Sixteen fingers carry a filled bag in a palletizing gripper: 4,800 a year, so keep them simple and easy to replace. Eight hang from each of two aluminium bars, 25 mm square, on a jaw that swings them under the bag.

Measure from the bar's underside and the finger's upright axis. The bag's underside is 32 mm lower, its side is 42.5 mm inward, and it wants at least 100 mm of support from there. Fingers enter between rollers with gaps of 27 mm. Up to 85 kg may lie on the sixteen; count on twice the even share, about 104 N, and at the tip. Food and cement dust, paper rubbing along the finger. A bent one is changed on site with one spanner.

One bent rod is finger and hanger together. It goes 38 mm down from the bar, turns on an 18 mm radius and runs inward to 157.5 mm, which puts 115 mm under the bag.

At the tip, 104 N bends it with 16 N m. A 12 mm rod takes that with 97 MPa and still has 7.5 mm free on either side between the rollers.

The upper end is shouldered to M8, but a thread should not carry bending. So the full 12 mm shank stands 20 mm deep in a bored socket of the bar, and the thread above it only draws the finger in with one nut. Only this nut's friction keeps it from turning.

Bright 304 rod comes with an even diameter, so the socket end needs no grinding. It resists food dust and has no coating for the paper to wear off. A 1 mm chamfer at the tip spares the bag.

CAD program (build123d, mm):

```python
"""Finger. x runs out from the gripper's middle, and y up from the tool flange: the bar's underside is at y = -515, and the finger's upright axis at x = 267.5."""

from functools import cache
from build123d import *

UP = Vector(0, 0, 1)
NORTH = Vector(0, 1, 0)
PITCH = {3: 0.5, 4: 0.7, 5: 0.8, 6: 1, 8: 1.25, 10: 1.5, 12: 1.75, 16: 2, 20: 2.5}
BAR = 25
BAR_Y = 267.5
BAR_Z = -502.5
FINGER_D, FINGER_R, FINGER_Z, FINGER_TIP = 12, 18, -553, 110
FINGER_SOCKET, FINGER_SCREW = 20, 8
FINGER_SHOULDER = BAR_Z - BAR / 2 + FINGER_SOCKET
FINGER_TOP = BAR_Z + BAR / 2 + 16
FINGER_THREAD = FINGER_TOP - FINGER_SHOULDER


def rounded(corners, r=0):
    corners = list(corners)
    if sum(a[0] * b[1] - a[1] * b[0] for a, b in zip(corners, corners[1:] + corners[:1])) < 0:
        corners.reverse()
    with BuildSketch() as outline:
        Polygon(*corners, align=None)
        if r:
            fillet(outline.vertices(), r)
    return outline.sketch


def disc(d, at=(0, 0)):
    with BuildSketch() as outline:
        with Locations(at):
            Circle(d / 2)
    return outline.sketch


def revolved(profile, r=0):
    with BuildPart() as solid:
        with BuildSketch(Plane.XZ) as section:
            add(rounded(profile))
            if r:
                fillet([v for v in section.vertices() if v.X > 0], r)
        revolve(axis=Axis.Z)
    return solid.part


def sleeve(outer, inner, z0, z1):
    return revolved([(inner / 2, z0), (outer / 2, z0), (outer / 2, z1), (inner / 2, z1)])


def pilot(holes):
    """Diameter and depth of the drill that goes before a tap or reamer."""
    if holes.kind == "tap":
        pitch = holes.pitch or PITCH[holes.d]
        return round((holes.d - pitch) * 10 + 0.01) / 10, holes.depth + (0 if holes.through else 2 * pitch)
    return (round(holes.d - 0.3, 1), holes.depth + (0 if holes.through else 1)) if holes.kind == "ream" else (holes.d, holes.depth)


def cutters(*groups):
    """What the holes take away."""
    solids = []
    for holes in groups:
        r, (core, depth) = holes.d / 2, pilot(holes)
        mouth = [(r + holes.lead, 0), (r, -holes.lead)] if holes.lead else [(r, 0)]
        if len(holes.head) == 2:
            mouth = [(holes.head[0] / 2, 0), (holes.head[0] / 2, -holes.head[1]), (r, -holes.head[1])]
        elif holes.head:
            mouth = [(holes.head[0] / 2, 0), (r, r - holes.head[0] / 2)]
        floor = [(core / 2, -holes.depth), (core / 2, -depth)] if depth > holes.depth else []
        tool = revolved([(0, 0), *mouth, (r, -holes.depth), *floor, (0, -depth)])
        solids += [Plane(spot, z_dir=holes.out).location * tool for spot in holes.spots]
    return solids


def swept(section, corners, radius, holes=()):
    """Bar or tube bent in the xy plane; the section's x lies in that plane."""
    with BuildPart() as part:
        with BuildLine() as path:
            FilletPolyline(*corners, radius=radius)
        heading = (Vector(corners[1]) - Vector(corners[0])).normalized()
        sweep(Plane(corners[0], x_dir=UP.cross(heading), z_dir=heading).location * section, path.line)
        if holes:
            add(cutters(*holes), mode=Mode.SUBTRACT)
    return part.part


FINGER_PATH = [(BAR_Y, FINGER_TOP), (BAR_Y, FINGER_Z), (FINGER_TIP, FINGER_Z)]


@cache
def make_finger():
    with BuildPart() as finger:
        add(swept(disc(FINGER_D), FINGER_PATH, FINGER_R))
        add(Plane((BAR_Y, FINGER_SHOULDER, 0), z_dir=NORTH).location * sleeve(FINGER_D + 1, FINGER_SCREW, 0, FINGER_THREAD), mode=Mode.SUBTRACT)
        chamfer([finger.edges().sort_by(Axis.X)[0], finger.edges().sort_by(Axis.Y)[-1]], 1)
    return finger.part


result = make_finger()
```
